- Forms the top of a robot's shank: it turns in the knee fork, plugs into the shank tube and takes the push of the knee's actuator.
- Datum: knee axis, mid-width; y back, z up along the shank.
- Shaft: Ø12, with a 4 wide key standing 1.5 proud on the +y side.
- Fork: inner faces 50 apart, with a 1 mm shim on each side. The thigh tube ends 36 from the axis; the shank swings 65° back.
- Shank tube: 50 × 50 × 3, top end at z = −36, with M5 clearance holes in front and back at z = −65 and −95.
- Actuator: a Ø8 pin at y = 47, z = −37, with a 30 long shoulder; the rod end and its spacers fill 20 of it.
- A sensor bracket covers the tube's back below z = −54.
- Rod force: 1,000 N peak. It points to y = 96, z = 200 with the leg straight.
- Indoor use, two a year.

Three jobs meet here, so I mill one piece from a 6061 block: a barrel on the axis, a plug below it and a forked lever behind.

The barrel is 48 wide, which fills the fork with its shims, and has a 25 mm radius, 11 clear of the thigh tube. Pockets from both sides leave a hub, a 5 mm web and a rim. The keyway is broached.

The plug is milled to the tube's measured bore and reaches 102 below the axis. The tube stops on a shoulder. Each of its two legs is 6 thick and takes two M5 threads.

The lever leaves above the tube's end and hangs down behind it, 12 clear of its back. It ends 7 above the bracket. Its two arms are 5 thick, 20 apart. The worst section is the bend, 10.9 deep, with the knee fully bent: 1,000 N × 18 mm / 198 mm³ = 91 MPa. A 7.5 mm radius eases that corner.

CAD program (build123d, mm):

```python
"""Knee tongue."""

from build123d import *

LEAD_IN = 0.5
TUBE = 50
TUBE_WALL = 3
TUBE_GAP = 36
BEARING_BORE = 12
SHIM_T = 1
TONGUE_W, BARREL_R, TONGUE_HUB_R, TONGUE_RIM, TONGUE_WEB, TONGUE_BLEND = TUBE - 2 * SHIM_T, 25, 10.5, 3.5, 5, 7.5
PLUG, PLUG_END, PLUG_LEG, PLUG_ROOT, PLUG_LEAD = TUBE - 2 * TUBE_WALL - 0.2, 102, 6, 39, 2  # milled to the bore of the one length of tube, as measured
PLUG_REBATE = 1.5  # clears the tube's inside corners
POCKET_R, TONGUE_POCKET_END = 3.5, 30
KEY_W = 4
KEY_IN_HUB = 1.8
POT_Z = 80
BRACKET_HOLES = 30
PLUG_SCREWS = (POT_Z - BRACKET_HOLES / 2, POT_Z + BRACKET_HOLES / 2)  # from the joint axis
PIN_D = 8
CLEVIS_GAP, CLEVIS_W = 20, 30
KNEE_PIN = (47, -37)
LEVER_BOSS_R, LEVER_ROOT, LEVER_NOTCH = 10, (20, 6), -22
HIGH = (Align.CENTER, Align.CENTER, Align.MAX)
X, Y, Z = Vector(1, 0, 0), Vector(0, 1, 0), Vector(0, 0, 1)


def on(origin, normal, across=None):
    """A place at origin whose z is normal."""
    return Location(Plane(origin, x_dir=across or (Z if abs(Vector(normal).Z) < 0.9 else X), z_dir=normal))


def bored(d, depth):
    """A plain hole at each active place."""
    Cylinder(d / 2, depth, align=HIGH, mode=Mode.SUBTRACT)


def sunk(mouth):
    """A 90 degree countersink or lead-in at each active place."""
    Cone(0, mouth / 2, mouth / 2, align=HIGH, mode=Mode.SUBTRACT)


def inside_corners(sketch):
    """The corners of a sketch that a cutter leaves round."""
    face, found = sketch.faces()[0], []
    for corner in face.vertices():
        at = Vector(corner)
        ways = [(1 - 2 * end) * edge.tangent_at(end) for edge in face.edges() for end in (0, 1) if (edge @ end - at).length < 1e-4]
        if sum(ways, Vector()).length > 0.05 and not face.is_inside(at + sum(ways, Vector()).normalized() * 0.1):
            found.append(corner)
    return found


def corners_at(sketch, points):
    return [sketch.vertices().sort_by_distance((*point, 0))[0] for point in points]


def outline(points, mode=Mode.ADD):
    """A polygon, whichever way round its points go."""
    area = sum(a[0] * b[1] - a[1] * b[0] for a, b in zip(points, points[1:] + points[:1]))
    Polygon(*(points if area > 0 else points[::-1]), align=None, mode=mode)


def box_between(x0, x1, y0, y1, z0, z1, mode=Mode.ADD):
    with Locations(((x0 + x1) / 2, (y0 + y1) / 2, (z0 + z1) / 2)):
        Box(abs(x1 - x0), abs(y1 - y0), abs(z1 - z0), mode=mode)


lever = True

half = PLUG / 2
with BuildPart() as tongue:
    with BuildSketch(Plane.YZ) as side:
        outline([(-half, 0), (half, 0), (half, -PLUG_END), (-half, -PLUG_END)])
        chamfer(side.vertices().group_by(Axis.Y)[0], PLUG_LEAD)
        Circle(BARREL_R)
        with Locations((0, -PLUG_ROOT)):
            Rectangle(PLUG - 2 * PLUG_LEG, PLUG_END, align=(Align.CENTER, Align.MAX), mode=Mode.SUBTRACT)
        fillet(inside_corners(side), TONGUE_BLEND)
    extrude(amount=TONGUE_W / 2, both=True)
    for s in (1, -1):
        box_between(s * half, s * TUBE, -TUBE, TUBE, -TUBE_GAP, -PLUG_END, Mode.SUBTRACT)  # the tube stops on this shoulder
        with BuildSketch(Plane.YZ.offset(s * (half - PLUG_REBATE))):
            with Locations(*[(t * (half - PLUG_REBATE + TONGUE_BLEND), -PLUG_END) for t in (1, -1)]):
                SlotCenterToCenter(2 * (PLUG_END - TUBE_GAP), 2 * TONGUE_BLEND, rotation=90)
        extrude(amount=s * TUBE, mode=Mode.SUBTRACT)
    if lever:
        front, back = KNEE_PIN[0] - LEVER_BOSS_R, KNEE_PIN[0] + LEVER_BOSS_R
        arm = [(half - 1, LEVER_NOTCH - 10), (half - 1, 0), LEVER_ROOT, (back, KNEE_PIN[1] + 6), (back, KNEE_PIN[1] - LEVER_BOSS_R),
               (front, KNEE_PIN[1] - LEVER_BOSS_R), (front, LEVER_NOTCH), (half, LEVER_NOTCH), (half, LEVER_NOTCH - 10)]
        with BuildSketch(Plane.YZ) as fork:
            outline(arm)
            fillet(corners_at(fork, arm[3:6]), LEVER_BOSS_R - 0.5)
            fillet(corners_at(fork, arm[6:8]), TONGUE_BLEND)
            Circle(BARREL_R)
            fillet(inside_corners(fork), TONGUE_BLEND)
            with Locations(KNEE_PIN):
                Circle(PIN_D / 2, mode=Mode.SUBTRACT)
        extrude(amount=CLEVIS_W / 2, both=True)
        box_between(-CLEVIS_GAP / 2, CLEVIS_GAP / 2, BARREL_R + 1, 2 * back, -PLUG_END, BARREL_R, Mode.SUBTRACT)
        with Locations(*[on((s * CLEVIS_W / 2, *KNEE_PIN), s * X) for s in (1, -1)]):
            sunk(PIN_D + 2 * LEAD_IN)
    for s in (1, -1):  # a pocket in each side leaves hub, web and rim
        with BuildSketch(Plane.YZ.offset(s * TONGUE_WEB / 2)):
            Circle(BARREL_R - TONGUE_RIM)
            with Locations((0, -TONGUE_POCKET_END / 2)):
                RectangleRounded(PLUG - 2 * TONGUE_RIM, TONGUE_POCKET_END, POCKET_R)
            Circle(TONGUE_HUB_R, mode=Mode.SUBTRACT)
        extrude(amount=s * TONGUE_W, mode=Mode.SUBTRACT)
    with Locations(on((TONGUE_W / 2, 0, 0), X)):
        bored(BEARING_BORE, TONGUE_W)
    with Locations(*[on((s * TONGUE_W / 2, 0, 0), s * X) for s in (1, -1)]):
        sunk(BEARING_BORE + 2 * LEAD_IN)
    box_between(-TUBE, TUBE, 0, BEARING_BORE / 2 + KEY_IN_HUB, -KEY_W / 2, KEY_W / 2, Mode.SUBTRACT)
    with Locations(*[on((0, half, -z), Y) for z in PLUG_SCREWS]):
        bored(5, PLUG)

result = tongue.part
```
